A laser distance sensor looks past a treatment coil at the patient's scalp. It needs a mount on the side of the robot's tool flange. Heights are above the flange's front face, distances from its axis.

- Flange neck: 63 mm across and 13 mm high, with a wider body above. Two M3 threads, 7 mm deep, 10 mm apart, at 6.5 mm height, facing the sensor.
- A coil holder lies against the flange's front face, 33 mm in radius.
- Sensor: 20 mm wide, 24 mm deep, 26 mm high, about 40 g. Its centre is 68 mm out at 6 mm height. M3 threads in one of its 24 × 26 mm sides, at 75 mm out and 3 mm high, and at 61 mm out and 13 mm high.
- The beam leaves downward and the cable upward; keep both free.
- 100 a year.

The sensor is light, so shape matters more than strength. Its threads are in a side face and the flange's threads face outward, so the bracket is an L: an arm from the neck, and a 4 mm plate along the sensor's side. Top and bottom of the sensor stay open for cable and beam.

The arm is 12 mm high, which fits the 13 mm neck with 0.5 mm free above and below. Its end is hollowed to the neck's 31.5 mm radius, so it can't rock. The two flange screws sit deep in the arm, in 6.2 mm holes that a hex key reaches from the sensor's side before the sensor is on. M3 × 12 screws then reach about 6 mm into the flange.

The plate's lower edge stays level with the arm's underside out to 36 mm from the axis, and slopes down only from there. If it sloped from the neck, it would clear the coil holder's rim by only 0.16 mm, while the bracket can drop 0.2 mm on its screws, so the holder might not seat flat. Level, it clears the rim by 0.5 mm, and still by 0.3 mm if the bracket has dropped.

At 100 a year, printed PA12 gives the curved seat and deep holes without a tool. I leave 0.35 mm between arm and sensor for the printed surface.

The model, in build123d:

```python
"""Sensor bracket. z = 0 lies on the flange's axis, 51 mm above its front face; the sensor is toward -y."""

from build123d import *

CLEAR = {2.5: 2.9, 3: 3.4, 4: 4.5, 5: 5.5, 6: 6.6, 8: 9}
HEAD = {2.5: 4.5, 3: 5.5, 4: 7, 5: 8.5, 6: 10, 8: 13}
PRINT_GAP = 0.35  # beside a printed face
HEAD_END = -38
FLANGE_Z = -51
ISO_R = 31.5
SENSOR, SENSOR_Y, SENSOR_Z = (20, 24, 26), -68, -45
BRACKET_THICK = 4
BRACKET_FACE = -37
BRACKET_Z = -44.5
BRACKET_SCREW_X = 5
SENSOR_SCREWS = [(SENSOR_Y - 7, SENSOR_Z - 3), (SENSOR_Y + 7, SENSOR_Z + 7)]
HIGH = (Align.CENTER, Align.CENTER, Align.MAX)


def drill(places, d, deep, above=0):
    """Holes from these places."""
    with Locations(*[p * Pos(0, 0, above) for p in places]):
        Cylinder(d / 2, deep + above, align=HIGH, mode=Mode.SUBTRACT)


BRACKET_SCREWS = [Pos(s * BRACKET_SCREW_X, BRACKET_FACE, BRACKET_Z) * Rot(90, 0, 0) for s in (-1, 1)]
SENSOR_PLACES = [Pos(SENSOR[0] / 2 + BRACKET_THICK, y, z) * Rot(0, 90, 0) for y, z in SENSOR_SCREWS]
SENSOR_TOP = SENSOR_Z + SENSOR[2] / 2

inner, back, low, high = SENSOR[0] / 2, SENSOR_Y + SENSOR[1] / 2 + PRINT_GAP, FLANGE_Z + 0.5, HEAD_END - 0.5
with BuildPart() as part:
    with BuildSketch(Plane.YZ.offset(inner)):
        Polygon((-26, low), (-26, high), (-40, high), (-58, SENSOR_TOP + 1), (-79, SENSOR_TOP - 5), (-79, low - 2), (-58, low - 2),
                (-36, low), align=None)  # the lower edge is level until it is past the coil holder's rim
    extrude(amount=BRACKET_THICK, dir=(1, 0, 0))
    with Locations((-inner, back, low)):  # the arm from the flange's neck to the sensor
        Box(2 * inner + 1, -26 - back, high - low, align=(Align.MIN, Align.MIN, Align.MIN))
    Cylinder(ISO_R, -4 * FLANGE_Z, mode=Mode.SUBTRACT)
    drill(BRACKET_SCREWS, CLEAR[3], 12)
    drill(BRACKET_SCREWS, HEAD[3] + 2 * PRINT_GAP, 0, above=BRACKET_FACE - back)
    drill(SENSOR_PLACES, CLEAR[3], BRACKET_THICK)

result = part.part
```
